Design the flat top board for the hollow end of a tabletop foosball frame. It spans 286 mm between the side panels with its upper face 96 mm above the table. Along the front it meets a vertical 6 mm wall; along the back, 32 mm behind the front edge, a 6 mm strip that falls away at 24 degrees from the vertical. Both corners are seen and touched. A score counter stands on the board on two feet, 84 mm to each side of the middle and 16.5 mm behind the front edge; a 3.5 mm wood screw comes down through each foot and reaches 12 mm below the upper face. No point may stick out into the space below. Children push the counter with a finger. The game stays indoors and is wiped damp; 100,000 boards a year.

The board is 12 mm MDF, as thick as the side panels, and the screws must end inside it. Screws 25 mm long reach the brief's 12 mm down, so their tips end flush with the underside. Of that length about 7.8 mm is full thread, the rest being the point, which is ample for a counter moved by a finger. But flush leaves no room for tolerance: a screw can be 1 mm too long and the board 0.2 mm too thin, and then the point sticks out by about 1 mm. So the counter's designer is asked for screws 20 mm long, the next stock length down. They must be changed before the boards are made; until then the points can still stick out. The shorter screws reach 7 mm down, with about 2.8 mm of full thread, and at the same tolerances their points stay 3.8 mm inside the board. At roughly 50 N per millimetre in the face of MDF, that holds about 140 N. A hard finger push of 30 N, 10 mm up on a foot 12 mm long, pulls at its screw with 30 x 10 / 6 = 50 N, so the shorter thread is still enough. Even a screw 1 mm too short, with 1.8 mm of full thread, holds about 90 N.

Foil-faced board gives the wiped surface, and mitres hide its raw edges. The front corner is square, so its mitre is 45 degrees. At the back the two faces meet at 114 degrees, and half the remaining 66 gives a 33 degree mitre. A saw with a tilted blade cuts both from flat board.

Two 2.5 mm pilots, about 0.7 of the screw's diameter, are drilled right through in a jig at 84 mm to each side. On the underside, where the mitres have narrowed the board to about 12 mm, they still keep 3 mm from the nearer edge.

The part in CadQuery (millimetres):

```python
"""End top, drawn upside down: its upper face lies at z = 0, its underside at z = 12 and its front edge at y = 0."""

from math import radians, tan
import cadquery as cq

WIDTH = 310
SIDE_T = 12
INNER = WIDTH - 2 * SIDE_T
GOAL_X = 205
TOP_W = 32
SLOPE = 24
TOP_T = 12
FRONT_MITRE = 45
RIDGE_MITRE = (90 - SLOPE) / 2
TOP_STRIP = (0, TOP_W, TOP_T, FRONT_MITRE, RIDGE_MITRE)
COUNTER_X = 221.5
COUNTER_SPAN = 156
HOLDER_L = 12
COUNTER_PILOT = 2.5  # for a 3.5 wood screw; at the 20 mm length asked for, it ends inside the board
COUNTER_SCREW_Y = (COUNTER_SPAN + HOLDER_L) / 2


def mitred_strip(start, end, thickness, start_mitre, end_mitre):
    """A strip that spans the frame along x; start and end lie along y on its face at z = 0."""
    return (
        cq.Workplane("YZ")
        .polyline([
            (start, 0),
            (end, 0),
            (end - thickness * tan(radians(end_mitre)), thickness),
            (start + thickness * tan(radians(start_mitre)), thickness),
        ])
        .close()
        .extrude(INNER / 2, both=True)
    )


TOP_HOLES = [(x, COUNTER_X - GOAL_X) for x in (-COUNTER_SCREW_Y, COUNTER_SCREW_Y)]

top_holes = (
    cq.Workplane("XY")
    .pushPoints(TOP_HOLES)
    .circle(COUNTER_PILOT / 2)
    .extrude(TOP_T)
)

result = mitred_strip(*TOP_STRIP).cut(top_holes)
```
